Design the inner of two hinged mock solar panels on a toy rover's left side. It swings on the deck and carries the outer panel.

Datum: the deck hinge's axis is y, running rearward; x points outward, z up.

- Deck clips for a 2.5 mm pin: 12.6 mm wide, centred at y 8 and y 38.5. Their jaws reach 2.35 mm either side of the axis and 1.5 mm above it.
- Deck ledges at x 8.8 to 10, top at z −2.2, on which the wing lies level. It folds up and over by 186°.
- Outer panel's hinge axis: through x 52.6, y 46.4, z −1, running inward and rearward at 11.5° to x. The panel has 2.5 mm pins, free over 6.6 mm, centred 16 and 37.5 mm along that axis. Its skin's underside lies 1.2 mm below the axis. It folds by 180°.
- Both hinges hold their pose by friction.
- A hand on the tip should free the wing, not break it.
- It should look like a clear blue panel.

Translucent blue ABS gives the look without paint, and is tough enough for snap hinges. The plate is a 1.2 mm skin inside a rim 1.6 mm wide and 2 mm deep. Its top lies 1 mm under the deck hinge, which puts the skin's underside on the ledges at z −2.2.

Two 2.5 mm pins run between round ears 1.5 mm thick, with 0.2 mm free beside each clip. A small gusset ties each ear to the plate. A load on the tip turns the wing about the ledges and levers the pins up. I expect that at about 4 N, to be tested.

The rear edge carries two clips for the outer panel, each 6.2 mm wide. Flats 2.34 mm apart squeeze its pin, and a ledge 7 mm out holds it level. The plate is cut away beside the inner jaws so that they can spring. Braces tie the clips' feet to the plate. The core forms the lips through windows in the clip floors, so no slide is needed.

The model, in CadQuery:

```python
"""Left main wing."""

from math import radians, sqrt, tan
import cadquery as cq

DRAFT = 0.7
WALL, RIB = 1.5, 1.2
SHUT_OFF = 3  # the slope of steel that shuts on steel
PIN_D = 2.5
PIN_GRIP, MOUTH, SLOT_W = 0.16, 1.88, 1.7  # the jaws are drawn free; the pin springs them apart by PIN_GRIP
JAW_OUT = 2.35
CLIP_TOP = 1.5
CLIP_GAP = 0.2
LIP_Z = 0.95
EAR_GUSSET, EAR_EDGE = (0.8, 6), 0.5  # the depth and length of the rib under each ear
WING_T, WING_ROOT, WING_R, WING_RIM = 2, 3, 2.5, 1.6
WING_SKIN = 1.2  # inside the rim
MAIN_DROP = 1
MAIN_CORNER, MAIN_REAR_ANGLE = (52, 43.5), 11.5
MAIN_OUTLINE = [(WING_ROOT, -5), (42.5, -0.5), MAIN_CORNER, (WING_ROOT, MAIN_CORNER[1] + (MAIN_CORNER[0] - WING_ROOT) * tan(radians(MAIN_REAR_ANGLE)))]
MAIN_HINGE = ([(0, 16), (30.5, 46.5)], 1.5, 3)
OUTER_HINGE = ([(10.5, 21.5), (32, 43)], 2.2, 2.5)
OUTER_CLIP = (5, 2.8, 7)
CLIP_BASE, CLIP_BRACE, CLIP_INSET = 2, 8, 3.4  # the foot, its braces, and the edge of a main wing that it hangs on
OUTER_ON_MAIN = cq.Location((*MAIN_CORNER, -MAIN_DROP), (0, 0, 1), 90 - MAIN_REAR_ANGLE) * cq.Location((WING_ROOT, 0, 0))


def both_sides(half):
    return [*half, *[(-x, y) for x, y in reversed(half)]]


def about(middle, width):
    return middle - width / 2, middle + width / 2


def block(us, vs, span, draft=DRAFT):
    """A box from span[0] to span[1]; it narrows on the way by the draft."""
    rise = span[1] - span[0]
    return (
        cq.Workplane("XY", origin=(sum(us) / 2, sum(vs) / 2, span[0]))
        .workplane(invert=rise < 0)
        .rect(abs(us[1] - us[0]), abs(vs[1] - vs[0]))
        .extrude(abs(rise), taper=draft)
    )


def profile(points, width):
    """A polygon in x, z, extruded to a width about y = 0."""
    return cq.Workplane("XZ").polyline(points).close().extrude(width / 2, both=True)


def lip_zone(lips, half=3):
    """The middle of a clip, where it has lips and no floor. The mould's other half comes through here, so nothing is undercut."""
    flare = 9 * tan(radians(SHUT_OFF))
    points = both_sides([(lips / 2 + flare, -9), (lips / 2 - flare / 3, 3)])
    return cq.Workplane("YZ").polyline(points).close().extrude(half, both=True)


def clip_room(width, lips, slot, top=CLIP_TOP):
    """The room in a clip round the y axis, open upward. The pin lies in open seats at the ends, over a slot with a round floor;
    between them two flats squeeze it, so that a hinge stays where it is set, and the lips keep it in."""
    bore, lean, across = PIN_D / 2 + 0.03, tan(radians(DRAFT)), width + 1
    floor = (
        profile(both_sides([(SLOT_W / 2 - slot * lean, -slot), (SLOT_W / 2, 0)]), across)
        .edges("|Y").edges("<Z")
        .fillet(SLOT_W / 2 - 0.15)
    )
    seat = (
        cq.Workplane("XZ")
        .moveTo(bore, 0)
        .lineTo(bore + top * lean, top + 0.1)
        .lineTo(-bore - top * lean, top + 0.1)
        .lineTo(-bore, 0)
        .threePointArc((0, -bore), (bore, 0))
        .close()
        .extrude(across / 2, both=True)
        .union(floor)
    )

    def on_bore(x):
        return x, sqrt(bore**2 - x**2)

    flat = (PIN_D - PIN_GRIP) / 2
    grip = (
        cq.Workplane("XZ")
        .moveTo(0, -9)
        .lineTo(flat + 9 * lean, -9)
        .lineTo(flat, -0.3)
        .lineTo(*on_bore(flat))
        .threePointArc(on_bore((flat + MOUTH / 2) / 2), on_bore(MOUTH / 2))
        .lineTo(MOUTH / 2, LIP_Z + 0.1)
        .lineTo(bore, top + 0.1)
        .lineTo(0, top + 0.1)
        .mirrorY()
        .extrude(across / 2, both=True)
    )
    zone = lip_zone(lips)
    return seat.cut(zone).union(grip.intersect(zone))


def clip_jaws(width, bottom):
    """The block from which a clip's two jaws are cut."""
    jaws = block(about(0, 2 * JAW_OUT), about(0, width), (bottom, CLIP_TOP))
    return jaws.faces(">Z").edges("|X").fillet(width / 6)


def clip_places(hinge):
    """The middle and the width of the clip between each pair of ears."""
    knuckles, ear, _ = hinge
    return [((start + end) / 2, end - start - 2 * (ear + CLIP_GAP)) for start, end in knuckles]


def clip_hanger(edge, width, top, bottom):
    """The wall by which a clip's foot hangs on its piece's edge."""
    lean = (top - bottom) * tan(radians(DRAFT))
    side = [(edge - 2 * WALL, top), (edge, top), (edge + lean, bottom), (edge - 2 * WALL, bottom)]
    return block((edge - WALL, edge + 1), about(0, width + 0.2), (top, bottom)).intersect(profile(side, width + 1))


def wing_clip(width, sizes, drop, edge, edge_top):
    """A clip of the fixed half of a wing's hinge. It stands on a foot that hangs on its piece's edge and reaches out to a ledge under the wing's skin.
    A wing that is pressed down levers its pins out of the clips before anything breaks."""
    slot, lips, reach = sizes
    bottom = -slot - CLIP_BASE
    clip = (
        block((edge - 1, reach), about(0, width), (bottom, -slot), draft=0)
        .union(clip_hanger(edge, width, edge_top, bottom))
        .union(block((reach - RIB, reach), about(0, width), (-slot, -drop - WING_SKIN)))
        .union(clip_jaws(width, -slot))
        .cut(clip_room(width, lips, slot))
    )
    brace = profile([(edge, edge_top), (edge - CLIP_BRACE, edge_top), (edge - WALL, bottom + 0.5), (edge, bottom + 0.5)], width)
    for side in (1, -1):
        rib = block((edge - 1, edge - CLIP_BRACE), about(side * (width - WALL) / 2, RIB), (edge_top, bottom))
        clip = clip.union(rib.intersect(brace))
    return clip


def wing(corners, hinge, drop):
    """A rimmed plate whose top lies by drop under the hinge line, with pins between round ears."""
    knuckles, ear, ear_r = hinge
    top, bottom = -drop, -drop - WING_T
    plan = cq.Workplane("XY", origin=(0, 0, bottom)).polyline(corners).close()
    pocket = (
        cq.Workplane("XY", origin=(0, 0, bottom))
        .polyline(corners).close()
        .offset2D(-WING_RIM)
        .extrude(WING_T - WING_SKIN)
        .edges("|Z").fillet(WING_R - WING_RIM)
    )
    part = (
        plan.extrude(WING_T)
        .edges("|Z").fillet(WING_R)
        .faces("|Z").edges().fillet(0.7)
        .cut(pocket)
    )

    deep, long = EAR_GUSSET
    cheek = [(0, bottom + 0.05), (WING_ROOT, bottom - deep), (WING_ROOT + long, top - WING_SKIN + 0.1), (WING_ROOT + long, top - 0.05), (0, top - 0.05)]
    for start, end in knuckles:
        for y in (start, end - ear):
            disc = cq.Workplane("XZ", origin=(0, y, 0)).circle(ear_r).extrude(-ear).edges("%CIRCLE").fillet(EAR_EDGE)
            gusset = cq.Workplane("XZ", origin=(0, y + 0.05, 0)).polyline(cheek).close().extrude(-(ear - 0.1))
            part = part.union(disc).union(gusset)
    for start, end in knuckles:
        pin = cq.Workplane("XZ", origin=(0, start + ear / 2, 0)).circle(PIN_D / 2).extrude(-(end - start - ear))
        part = part.union(pin)
    return part


def make_left_main_wing():
    part = wing(MAIN_OUTLINE, MAIN_HINGE, MAIN_DROP)
    for y, width in clip_places(OUTER_HINGE):  # room for the inner jaws to spring
        room = block((-CLIP_INSET, 0), about(y, width + 0.6), (1, -2 * WING_T), draft=0)
        part = part.cut(cq.Workplane(obj=room.val().moved(OUTER_ON_MAIN)))
    for y, width in clip_places(OUTER_HINGE):
        clip = wing_clip(width, OUTER_CLIP, 0, -CLIP_INSET, -WING_SKIN / 2)
        part = part.union(cq.Workplane(obj=clip.val().moved(OUTER_ON_MAIN * cq.Location((0, y, 0)))))
    return part


result = make_left_main_wing()
```
